The roll control surface of a small unmanned aircraft's right wing. Positions run outward along the hinge from its inner end.

- The opening in the aluminium-skinned wing is 365.7 long, from -0.8 to 364.9.
- The surface continues the wing's section: 15 thick at the hinge and 48 behind it at the inner end, 12.5 and 39 at the outer end. The trailing edge is 1.8 thick.
- Ahead of the hinge the wing has a round cove about the hinge line, 7.9 in radius at the inner end and 6.7 at the outer end.
- It turns 20 degrees each way on a removable 2 mm wire, in bushes 3.5 outside and 3 long. The wing has a bearing at each end and a third, 4 wide and 6.2 across, at 182.
- A servo with a 16 mm arm, also turning 20 degrees, drives it by a pushrod below the wing. The rod's ball is 5 wide, centred at 67, on an M2 screw. It can pull 62 N.
- It must stay free from frost to 55 °C.

We build 40 a year.

Equal travel at servo and surface means equal levers, so the horn's hole is 16 mm below the hinge. Horn, round nose and hollow body come out as one piece in sintered PA12, which is then painted.

- The wall is 1 mm, to keep the mass behind the hinge low.
- The nose is a cone about the hinge, with a radius of about 7 mm inside and 6 mm outside, so the gap to the wing stays even through the travel.
- Nylon grows more than aluminium: about 1.1 mm over this length at 55 °C. The body is 362.7 mm long, which leaves 1.5 mm at each end. A 5.6 mm slot round the wing's middle bearing locates it, so the growth splits both ways.
- Four bushes sit at the ends of the two halves, on a 2.6 mm hole for the wire.
- The horn is 3 mm thick and about 12 mm wide where it leaves the surface. At 62 N it bends there to 62 × 8 / 72 mm³ = 7 MPa. The rod pulls 4 mm beside the horn's middle, which also twists it: 62 × 4 / (0.28 × 12 × 3²) = 8 MPa of shear. Together that equals 16 MPa of tension.
- A solid rib inside, 10 mm wide, backs the horn's foot. It starts 2 mm behind the hinge, which clears the wire by 1 mm and leaves only the first 0.5 mm of the foot on the 1 mm skin, so the 16 MPa holds. PA12 breaks at about 48 MPa, and about a third lower at 55 °C: 32 MPa, twice the load. A rib that starts 9 mm behind the hinge backs only the last 6.6 mm of the foot. If it carries the horn alone, it sees 62 × 9.6 / 22 mm³ = 27 MPa in bending and 62 × 4 / (0.25 × 6.6 × 3²) = 17 MPa of shear, together 40 MPa, which is too much at 55 °C.

The part in build123d (millimetres):

```python
"""Right aileron. The origin is on the hinge at its inner end, y aft, z up. The left one is built with x outward, then mirrored, so outward is -X in the result."""

import math
from functools import cache
from build123d import *

WING_FOIL = ((78, 5.1, 450), (46, 9.1, 280), (22, 9.3, 130), (7, 6, 34), (1.7, 2.9, 7), (-0.3, 0, 2.8), (1.8, -2.8, 5), (8, -5, 32), (28, -6.4, 220))
WING_PLAN = (WING_FOIL, 1072, 45, 240, 140, 0.9)
LAP_FACET = 7  # the flat under the nose, where the upper skin laps over the lower
AILERON = (WING_PLAN, 526, 890, 0.75, 60, 1.2, 0, 20)
HINGE_D = 2
HINGE_GAP = 0.8
AILERON_END_GAP = 1.5  # room for the nylon aileron to outgrow the aluminium wing in the heat; its knuckle locates it
HINGE_BUSH, KNUCKLE_W, KNUCKLE_R = (3.5, 2.03, 3), 4, 3.1  # outside, bore, length: 0.2 degree of play at the horn; the aileron's middle bearing
HORN = 16
LINK_X = 7  # from the servo's case to the pushrod


def foil_edges(table, x, lead, chord, edge, inset=0, depth=None, rounding=1):
    """A wing section as lines and arcs, from the trailing edge over the top and back; depth is the chord that sets its thickness."""
    points = [Vector(x, lead + chord, edge), *(Vector(x, lead + u * chord / 100, v * (depth or chord) / 100) for u, v, _ in table), Vector(x, lead + chord, -edge)]
    ways = [(b - a).normalized() for a, b in zip(points, points[1:])]
    inward = [Vector(0, -way.Z, way.Y) * inset for way in ways]
    short = 2 * (inset + 0.6 - edge) / (ways[0].Z + ways[-1].Z) * (inset > edge)  # an inner outline ends before its two sides meet
    edges, last = [], points[0] + inward[0] + ways[0] * short
    for k, (_, _, radius) in enumerate(table):
        reach = radius * rounding * math.tan(math.radians(ways[k].get_angle(ways[k + 1])) / 2)
        start, end = points[k + 1] - ways[k] * reach + inward[k], points[k + 1] + ways[k + 1] * reach + inward[k + 1]
        edges += [Edge.make_line(last, start), Edge.make_tangent_arc(start, ways[k], end)]
        last = end
    return edges + [Edge.make_line(last, points[-1] + inward[-1] - ways[-1] * short)]


def closed(edges):
    return Wire([*edges, Edge.make_line(edges[-1] @ 1, edges[0] @ 0)])


def chord_at(plan, x):
    """Leading edge and chord at the station x."""
    _, span, sweep, root, tip, _ = plan
    return sweep * x / span, root + (tip - root) * x / span


def foil_at(plan, x):
    """The section at x. The trailing edge is equally thick all along, so the last corners slide aft to keep the facets behind them plane."""
    table, root, edge = list(plan[0]), plan[3], 100 * plan[5]
    for k, side in ((0, 1), (-1, -1)):
        (u, v, radius), (u0, v0, _) = table[k], table[k + side]
        ahead, behind = (v - v0) / (u - u0), (side * edge / root - v) / (100 - u)
        slide = side * edge * (1 / chord_at(plan, x)[1] - 1 / root) / (ahead - behind)
        table[k] = (u + slide, v + ahead * slide, radius)
    return table


def tucked(table, chord, depth):
    """The section with its lap facet set in by depth; the facet's corners slide along their other facets."""
    table, k = list(table), LAP_FACET
    corners = [Vector(u, v) for u, v, _ in table]
    for corner, other in ((k - 1, k - 2), (k, k + 1)):
        along = (corners[other] - corners[corner]).normalized()
        moved = corners[corner] + along * (100 * depth / chord / along.cross((corners[k] - corners[k - 1]).normalized()).length)
        table[corner] = (moved.X, moved.Y, table[corner][2])
    return table


def station(plan, x, inset=0, tuck=0):
    lead, chord = chord_at(plan, x)
    return foil_edges(tucked(foil_at(plan, x), chord, tuck), x, lead, chord, plan[5], inset)


def panel(plan, x0, x1, inset=0, tuck=0):
    """A lifting surface between two stations, as one solid."""
    return Solid.make_loft([closed(station(plan, x, inset, tuck)) for x in (x0, x1)], ruled=True)


def surface_z(plan, x, y):
    """Heights of the lower and the upper face."""
    cut = Edge.make_line((x, y, -50), (x, y, 50))
    found = [p.Z for gap, p, _ in (edge.distance_to_with_closest_points(cut) for edge in station(plan, x)) if gap < 1e-4]
    return min(found), max(found)


FLIP = Rot(180, 0, 0)
ALONG_X = Rot(0, 90, 0)
CUT = Mode.SUBTRACT


def block(x0, x1, y0, y1, z0, z1):
    return Solid.make_box(x1 - x0, y1 - y0, z1 - z0, Plane((x0, y0, z0)))


def half_outline(*points):
    """The half section (radius, z) of a round piece."""
    return Face(Wire.make_polygon([(r, 0, z) for r, z in points]))


def holes(places, d, depth, above=0, lead=0):
    """Holes that go down from each place, with a lead-in; above clears the way to them."""
    r = d / 2
    mouth = [(r, -lead), (r + lead, 0)] if lead else []
    tool = Solid.revolve(half_outline((0, -depth), (r, -depth), *mouth, (r + lead, above or 0.01), (0, above or 0.01)), 360, Axis.Z)
    add([place * tool for place in places], mode=CUT)


@cache
def hinge(control):
    """The hinge's place (x along it), its length, and the radius of the surface's nose at each end."""
    plan, x0, x1, share = control[:4]
    ends = []
    for x in (x0, x1):
        lead, chord = chord_at(plan, x)
        low, high = surface_z(plan, x, lead + share * chord)
        ends.append((Vector(x, lead + share * chord, (low + high) / 2), (high - low) / 2 - 0.35))
    (a, r0), (b, r1) = ends
    return Plane(a, x_dir=b - a, z_dir=(b - a).cross(Vector(0, 1, 0))).location, (b - a).length, r0, r1


def nose_cone(control, x0, x1, grow):
    _, length, r0, r1 = hinge(control)
    return Solid.make_cone(*(r0 + (r1 - r0) * x / length + grow for x in (x0, x1)), x1 - x0, Plane((x0, 0, 0), x_dir=(0, 1, 0), z_dir=(1, 0, 0)))


def hinge_spans(control):
    """The lengths of a surface's nose between its bearings; the aileron has a knuckle in the middle."""
    length, half, short = hinge(control)[1], KNUCKLE_W / 2 + HINGE_GAP, AILERON_END_GAP - HINGE_GAP
    return [(short, length / 2 - half), (length / 2 + half, length - short)] if control is AILERON else [(0, length)]


def bushes(control):
    """The mouths of the bearing seats in the fixed part and in the surface, seen from the hinge."""
    spans = hinge_spans(control)
    starts = [0] + [a for a, _ in spans[1:]]
    fixed = [Pos(a - HINGE_GAP, 0, 0) * ALONG_X for a in starts] + [Pos(hinge(control)[1] + HINGE_GAP, 0, 0) * ALONG_X * FLIP]
    return fixed, [mouth for a, b in spans for mouth in (Pos(a, 0, 0) * ALONG_X * FLIP, Pos(b, 0, 0) * ALONG_X)]


def control_surface(control):
    """A hollow surface with a round nose and its horn, built about the hinge."""
    plan, x0, x1, _, along = control[:5]
    place, length, r0, _ = hinge(control)
    outer, inner = (place.inverse() * panel(plan, x0 - 20, x1 + 20, inset) for inset in (0, 1))
    spans = hinge_spans(control)
    slots = [(a[1], b[0]) for a, b in zip(spans, spans[1:])]
    start, end = spans[0][0], spans[-1][1]
    rib = block(along - 2, along + 8, 2, 99, -30, 30)  # stays solid behind the horn's foot, clear of the wire
    with BuildPart() as part:
        add(outer & block(start, end, 0, 99, -30, 30))
        add(nose_cone(control, start, end, 0))
        with BuildSketch(Plane.YZ.offset(along + LINK_X - 5.5)):
            Polygon((1.5, 0), (1.5, -r0 - 1), (-3.2, 1.4 - HORN), (2, -2.8 - HORN), (20, -2), (20, 0), align=None)
            with Locations((0, -HORN)):
                Circle(3.6)
                Circle(1.1, mode=CUT)
        extrude(amount=3)
        add((inner & block(-1, length + 1, 3, 99, -30, 30)).cut(rib, *(block(a - 2, b + 2, 0, KNUCKLE_R + 2, -30, 30) for a, b in slots)), mode=CUT)
        for a, b in slots:
            add(block(a, b, -30, KNUCKLE_R + 0.6, -30, 30), mode=CUT)
        holes([Pos(length, 0, 0) * ALONG_X], HINGE_D + 0.6, length)
        holes(bushes(control)[1], HINGE_BUSH[0] + 0.2, HINGE_BUSH[2], lead=0.3)
        for a, b in spans:
            add([nose_cone(control, a + 6, b - 6, -1.1).cut(rib), inner & block(a + 7, b - 7, 1.2, 5, -30, 30).cut(rib)], mode=CUT)
    return part.part


@cache
def make_left_aileron():
    return control_surface(AILERON)


piece = make_left_aileron()

with BuildPart() as part:
    add(piece)
    mirror(about=Plane.YZ, mode=Mode.REPLACE)

result = part.part
```
